Beginners fly this small aircraft into walls, and a fixed ring round each propeller has to take the knock and show bystanders where the blades end. Heights count from the motor's seat, radii from its axis. The blade tips sweep a radius of 28 mm at a height of 12.5 to 13.5 mm. Four posts, at 45° and 105° to either side of the outward direction, end at height 12 mm; each carries a tenon 1.2 mm radially, 2.6 mm along the ring and 0.8 mm high, centred at radius 30.7 mm. The next propeller's axis is 71.4 mm away and has the same ring. A 5 N sideways push must not reach the blades. The year's need is 1,200.

Polycarbonate springs back from a knock, and red makes the edge visible. With 1,200 identical rings a year, I mould them.

The bore is 60 mm, 2 mm clear of the tips. The outside is 65 mm, which leaves 6.4 mm to the next ring. The ring stands from 12 to 14 mm, so it covers the height of the blade tips.

Four notches in the inner lower edge take the tenons, with 0.05 mm of play at each side and 0.1 mm above. The 1.15 mm of ring outside each notch bears on the tenon when something pushes inward, so the cement only has to keep the ring down. The notches open downward and the walls have 1° of draft from the underside, so a plain two-part mould releases the ring. The 5 N push still needs a test on the finished guard.

CAD program (FreeCAD, mm):

```python
"""Tip ring. The guard round the blade tips. Four notches in its inner lower edge take the posts' tenons, so that a knock bears on them and not on the cement."""

from math import radians, tan
import FreeCAD as App
import Part
from FreeCAD import Vector

SHAFT_TOP = 14
RING_D, RING_W, RING_H = 65, 2.5, 2
RING_Z = SHAFT_TOP - RING_H
STAYS = (45, 105, -105, -45)    # the four posts, in degrees from the outward direction
TENON, TENON_PLAY = (1.2, 2.6, 0.8), 0.1                    # across the ring, along it, high
DRAFT = 1


TENON_PLACES = [
    App.Placement(Vector(0, 0, 0), App.Rotation(Vector(0, 0, 1), a))
    * App.Placement(Vector(RING_D / 2 - RING_W + TENON[0] / 2 + TENON_PLAY, 0, RING_Z), App.Rotation())
    for a in STAYS
]

inside, outside, lean = RING_D / 2 - RING_W, RING_D / 2, RING_H * tan(radians(DRAFT))
base = Vector(0, 0, RING_Z)
ring = Part.makeCone(outside, outside - lean, RING_H, base).cut(Part.makeCone(inside, inside + lean, RING_H, base))

width = TENON[1] + TENON_PLAY
notch = Part.makeBox(RING_W, width, TENON[2] + TENON_PLAY,
                     Vector((TENON[0] + TENON_PLAY) / 2 - RING_W, -width / 2, 0))
ring = ring.cut([notch.transformed(place.toMatrix()) for place in TENON_PLACES])

result = ring
Part.show(result)
```
